A robot clings to glass by the suction of one small fan. This is the bladed half of its rotor; a flat ring is fixed to the blades later. Datum: shoulder on the motor shaft, z upward to the motor; mm.

1. At 22,000 rpm, anticlockwise seen from the motor: 2,900 Pa, up to 3.8 l/s, with 10 mN m at the shaft.
2. Shaft 3 across, knurled, reaching to z -6.1.
3. The motor's bell, 23 across, starts at z 0.5 and rises above.
4. Housing: side wall at 36.9 radius, roof at z 6.8.
5. Air enters from below through a collar, 32.4 across outside, top at z -2.8.
6. The ring's upper face lies at z -2.4, from 16.6 radius outward.
7. Damp air. 60,000 a year.

Pressure sets the diameter. With a coefficient of 0.4, 2,900 Pa needs a tip speed of √(2,900/(0.4 x 1.2)) = 78 m/s, which at 22,000 rpm means 34 mm radius.

Nine blades sweep back by 50 degrees between 18 and 33 mm radius. The passage is 4 mm high. They taper from 1.1 to 0.95 mm so that they leave the core, and reach 0.3 mm past the ring's face to enter it for welding.

The back plate is 1.2 mm thick. Its middle is dished 2.8 mm deep round the motor's bell, which saves height and gives the shaft a 6.1 mm long seat. The bore is 0.03 mm tight, and the knurl bites into it.

Spinning loads the rim with about ρu² = 1,360 x 78² = 8 MPa, which is light for moulded PA6-GF30. The rotor is balanced after assembly.

The part in CadQuery (millimetres):

```python
"""Impeller. Z points up to the motor; the shoulder on its shaft, the brief's zero, is at z = 44.6 here."""

from math import cos, hypot, radians, sin
import cadquery as cq

ROOT_R = 0.4
IMPELLER_R, EYE_R, BLADES, BLADE_SWEEP, SKIN = 34, 16.6, 9, 50, 1.2  # 2900 Pa at 22000 rpm; 3.8 l/s ask 22 W of the shaft
Z_NOSE, Z_SHROUD, Z_DISH, Z_IMPELLER, GROOVE = 38.5, 41, 44.6, 47.4, 0.3
FAN_SHAFT_D = 3
BELL_D = 23


def revolved(*profile):
    """A half section of points (r, z) or (r, z, corner radius), turned about Z."""
    points = [point[:2] for point in profile]
    section = cq.Sketch().polygon(points + points[:1])
    for r, z, radius in [point for point in profile if len(point) == 3]:
        section = section.vertices(cq.selectors.NearestToPointSelector((r, z, 0))).fillet(radius).reset()
    return cq.Workplane("XZ").placeSketch(section).revolve(360, (0, 0, 0), (0, 1, 0))


def blade(thickness, z):
    """Section of one backward-curved blade."""
    root, tip = EYE_R + 1.7, IMPELLER_R - 1.1
    path = [
        cq.Vector(r * cos(radians(turn)), r * sin(radians(turn)), z)
        for r, turn in ((root, 0), ((root + tip) / 2, -0.58 * BLADE_SWEEP), (tip, -BLADE_SWEEP))
    ]
    arc = cq.Edge.makeThreePointArc(*path)
    center, half = arc.arcCenter(), thickness / 2
    far = [p + (p - center).normalized() * half for p in path]
    near = [p - (p - center).normalized() * half for p in path]
    start, end = path[0] - arc.tangentAt(0) * half, path[2] + arc.tangentAt(1) * half
    return cq.Wire.assembleEdges([
        cq.Edge.makeThreePointArc(*far),
        cq.Edge.makeThreePointArc(far[2], end, near[2]),
        cq.Edge.makeThreePointArc(*reversed(near)),
        cq.Edge.makeThreePointArc(near[0], start, far[0]),
    ])


back, dish, inner, outer = Z_IMPELLER - SKIN, BELL_D / 2 + 0.7, SKIN / 2, 1.5 * SKIN
impeller = revolved(
    (0, Z_NOSE), (2.4, Z_NOSE), (3.4, Z_DISH - SKIN, inner), (dish + 0.6, Z_DISH - SKIN, outer),
    (dish + 2.1, back, inner), (IMPELLER_R, back), (IMPELLER_R, Z_IMPELLER),
    (dish + 1.3, Z_IMPELLER, outer), (dish - 0.2, Z_DISH, inner), (0, Z_DISH),
)

one_blade = cq.Workplane(obj=cq.Solid.makeLoft([blade(1.1, back), blade(0.95, Z_SHROUD + SKIN - GROOVE)], True))
for i in range(BLADES):
    impeller = impeller.union(one_blade.rotate((0, 0, 0), (0, 0, 1), i * 360 / BLADES))

# the blades' roots; the disc's own circles are centred on the axis
impeller = (
    impeller.edges()
    .filter(lambda e: abs(e.Center().z - back) < 0.01 and hypot(e.Center().x, e.Center().y) > EYE_R)
    .fillet(ROOT_R)
)

# the shaft's knurl, which cuts 0.1 into it, is drawn plain
bore, lead = FAN_SHAFT_D - 0.03, 0.3
impeller = (
    impeller.copyWorkplane(cq.Workplane("XY", origin=(0, 0, Z_DISH)))
    .pushPoints([(0, 0)])
    .cskHole(bore, bore + 2 * lead, 90)
)

result = impeller
```
